We need a helicopter servo's upper cover, which closes the gears in and carries the servo in its frame. Heights are from the servo's base, x from mid-length.

The body below is 23 x 12 and ends at z 18.4. Its spigot is 9.78 wide and 0.7 high, with round ends centred at x -6 and 5.6. M1.4 screws come 2.4 up from it at (±10.2, ±4.7). The frame's face is at z 19.9, its 2 mm holes at x ±14.

The output shaft, x -6, has a 5 x 8 x 2 bearing from z 25.4, under 120 N, and a 9.3 wheel up to 24.4. Dowels end at z 26 (1.2 dia, x 0, 80 N) and 23.8 (1.0 dia, x 5.6). Their gears top out at 24.5 (9.2 dia; 3.8 above 21.75) and 22.0 (9.0 dia); float 0.2 and 0.15. A horn turns above z 28.2. Expect grit. 10,000 yearly.

The bearing and both dowels must line up with seats in the body, so their seats here are cut from below in one clamping, with the gear room that fits the spigot as datum. Milled 6061-T6 holds such seats and takes 80 N from a 1.2 pin.

The gear room is 9.8 wide, 0.01 a side over the spigot. It leaves 1.1 of wall at the sides and 0.6 at the shaft's end. The ceiling has two steps, 22.15 over the end dowel and 24.7 over the middle one, which set the gears' float. The low step leaves metal for the roof to fall away in facets.

A 10 mm boss rises to z 27.9 round the bearing, 0.3 under the horn. Its top closes to 5.3, over the open bearing's balls, to keep out grit coarser than the 0.15 left round the shaft; finer dust can still get in, so that gap must be packed with grease before the horn goes on.

The ears are 1.9 thick and 32.4 long overall. The screw threads are 3 deep, more than the screws reach.

CAD program (CadQuery, mm):

```python
"""Top cover."""

import math
import cadquery as cq

LENGTH, WIDTH = 23, 12
CORNER = 0.7  # chamfer of the upright corners
HIGH_SEAM = 18.4
ROOF = 26.4
EDGE_BREAK = 0.1
LEAD_IN = 0.2
WIDE_LEAD_IN = 0.3
TAB_SPAN, TAB_UNDER, TAB_TOP, TAB_RADIUS = 32.4, 19.9, 21.8, 1.2
TAB_HOLE_SPAN, TAB_HOLE = 28, 2  # micro servo mounting pattern
COVER_RADIUS, BRIGHT_EDGE, END_ROUND = 1, 0.35, 2
BOSS_D, BOSS_TOP = 10, 27.9
SIDE_FACET = (9.5, 3.8, 10, 45)
CORNER_FACET = (9.5, 3.8, 35, 45)
BRIGHT_FACET = (9.5, 3.5, 10, 30)
SCREW_D = 1.4
SCREW_PITCH = 0.3
SCREW_CORE = SCREW_D - SCREW_PITCH
SCREW_X, SCREW_Y = 10.2, 4.7
CASE_SCREWS = [(sx * SCREW_X, sy * SCREW_Y) for sx in (-1, 1) for sy in (-1, 1)]
COVER_THREAD, COVER_DRILLED = 3, 3.8
END_CENTRES = 5.6
MESH_4_CENTRES = 6
OUTPUT_X = -6
MIDDLE_X = OUTPUT_X + MESH_4_CENTRES
END_X = MIDDLE_X + END_CENTRES
MIDDLE_FLOAT = 0.2
END_FLOAT = 0.15
FIRST_GEAR_Z = 17.1
FIRST_PINION_LENGTH = 3.25
SECOND_GEAR_Z = 19.7
SECOND_GEAR_HEIGHT = 2.3
WASHER_T = 0.1
THIRD_GEAR_Z = FIRST_GEAR_Z + FIRST_PINION_LENGTH + WASHER_T
THIRD_GEAR_HEIGHT = 4.05
LOW_CEILING = SECOND_GEAR_Z + SECOND_GEAR_HEIGHT + END_FLOAT
HIGH_CEILING = THIRD_GEAR_Z + THIRD_GEAR_HEIGHT + MIDDLE_FLOAT
GEAR_ROOM_R = 4.9
THIRD_PINION_ROOM_R = 2.4
GEAR_ROOM_FILLET = 1
PIN_PRESS = 0.01
PIN_END_GAP = 0.1
# x, diameter, length, foot, ceiling
MIDDLE_PIN = (MIDDLE_X, 1.2 + PIN_PRESS, 10, 16, HIGH_CEILING)
END_PIN = (END_X, 1 + PIN_PRESS, 5, 18.8, LOW_CEILING)
PINS = (MIDDLE_PIN, END_PIN)
UPPER_BEARING, UPPER_BEARING_Z = (5, 8, 2), 25.4  # MR85
UPPER_LIP_D = 6.8
BEARING_PRESS = 0.01
DUST_LIP_D, DUST_LIP_GAP = 5.3, 0.15  # the boss closes over the balls, clear of the inner ring
UPPER_SEAT_D = UPPER_BEARING[1] - BEARING_PRESS
UPPER_BEARING_TOP = UPPER_BEARING_Z + UPPER_BEARING[2]


def level(z, x=0):
    return cq.Workplane("XY", origin=(x, 0, z))


def gear_room(play=0):
    """The room for the gears in the top cover; less its play, the spigot of the body below."""
    width = 2 * (GEAR_ROOM_R - play)
    return level(0, (OUTPUT_X + END_X) / 2).slot2D(END_X - OUTPUT_X + width, width).extrude(LOW_CEILING)


def output_room():
    height = HIGH_CEILING - LOW_CEILING
    pinion_room = (
        level(LOW_CEILING, (OUTPUT_X + MIDDLE_X) / 2)
        .slot2D(MIDDLE_X - OUTPUT_X + 2 * THIRD_PINION_ROOM_R, 2 * THIRD_PINION_ROOM_R)
        .extrude(height)
    )
    return (
        level(LOW_CEILING, OUTPUT_X)
        .circle(GEAR_ROOM_R)
        .extrude(height)
        .union(pinion_room)
        .edges("|Z")
        .filter(lambda e: OUTPUT_X + 1 < e.Center().x < MIDDLE_X - 1)
        .fillet(GEAR_ROOM_FILLET)
    )


def facet_plane(facet, side):
    x, y, plan, slope = facet
    across, rise = math.sin(math.radians(slope)), math.cos(math.radians(slope))
    along_x, along_y = math.sin(math.radians(plan)), side * math.cos(math.radians(plan))
    return cq.Plane(
        origin=(x, side * y, ROOF),
        xDir=(along_y, -along_x, 0),
        normal=(across * along_x, across * along_y, rise),
    )


def bore(x, diameter, top):
    return level(0, x).circle(diameter / 2).extrude(top)


def round_edge(part, z, diameter):
    """The circular edges of that diameter at that height."""
    return part.edges("%CIRCLE").filter(
        lambda e: abs(e.Center().z - z) < 0.001 and abs(2 * e.radius() - diameter) < 0.001
    )


# Gear housing: bright edge, rounded end at +x, faceted roof
cover = (
    level(TAB_TOP)
    .rect(LENGTH, WIDTH)
    .extrude(ROOF - TAB_TOP)
    .edges("|Z")
    .fillet(COVER_RADIUS)
    .edges(">Z")
    .chamfer(BRIGHT_EDGE)
)
round_x, round_z = LENGTH / 2 - END_ROUND, ROOF - END_ROUND
end_waste = (
    cq.Workplane("XZ")
    .moveTo(round_x, ROOF)
    .threePointArc(
        (round_x + END_ROUND * math.sqrt(0.5), round_z + END_ROUND * math.sqrt(0.5)),
        (round_x + END_ROUND, round_z),
    )
    .lineTo(round_x + 2 * END_ROUND, round_z)
    .lineTo(round_x + 2 * END_ROUND, round_z + 2 * END_ROUND)
    .lineTo(round_x, round_z + 2 * END_ROUND)
    .close()
    .extrude(WIDTH, both=True)
)
cover = cover.cut(end_waste)
for facet in (SIDE_FACET, CORNER_FACET, BRIGHT_FACET):
    for side in (1, -1):
        waste = cq.Workplane(facet_plane(facet, side)).rect(4 * LENGTH, 4 * LENGTH).extrude(LENGTH)
        cover = cover.cut(waste)

# Bearing boss
boss = level(ROOF, OUTPUT_X).circle(BOSS_D / 2).extrude(BOSS_TOP - ROOF)
cover = cover.union(boss).edges(">Z").chamfer(BRIGHT_EDGE)

# Mounting tabs and skirt
tabs = (
    level(TAB_UNDER)
    .rect(TAB_SPAN, WIDTH)
    .extrude(TAB_TOP - TAB_UNDER)
    .edges("|Z")
    .fillet(TAB_RADIUS)
    .cut(
        level(TAB_UNDER)
        .pushPoints([(-TAB_HOLE_SPAN / 2, 0), (TAB_HOLE_SPAN / 2, 0)])
        .circle(TAB_HOLE / 2)
        .extrude(TAB_TOP - TAB_UNDER)
    )
)
skirt = (
    level(HIGH_SEAM)
    .rect(LENGTH, WIDTH)
    .extrude(TAB_UNDER - HIGH_SEAM)
    .edges("|Z")
    .chamfer(CORNER)
)
cover = cover.union(tabs).union(skirt).edges("<Z").chamfer(EDGE_BREAK)

# Gear rooms, seats of the upper bearing and of the pins, threads
cover = cover.cut(gear_room())
room_rim = cover.faces("<Z").val().innerWires()[0].Edges()
cover = cover.newObject(room_rim).chamfer(WIDE_LEAD_IN)
cover = (
    cover.cut(output_room())
    .cut(bore(OUTPUT_X, UPPER_SEAT_D, UPPER_BEARING_TOP))
    .cut(bore(OUTPUT_X, UPPER_LIP_D, UPPER_BEARING_TOP + DUST_LIP_GAP))
    .cut(bore(OUTPUT_X, DUST_LIP_D, BOSS_TOP + 1))
)
cover = round_edge(cover, HIGH_CEILING, UPPER_SEAT_D).chamfer(WIDE_LEAD_IN)
for x, diameter, length, foot, ceiling in PINS:
    cover = cover.cut(bore(x, diameter, foot + length + PIN_END_GAP))
    cover = round_edge(cover, ceiling, diameter).chamfer(LEAD_IN)
# Blind M1.4 holes along +z, with the drill's core beyond the thread
for diameter, depth in ((SCREW_D, COVER_THREAD), (SCREW_CORE, COVER_DRILLED)):
    cover = cover.cut(level(HIGH_SEAM).pushPoints(CASE_SCREWS).circle(diameter / 2).extrude(depth))

result = cover
```
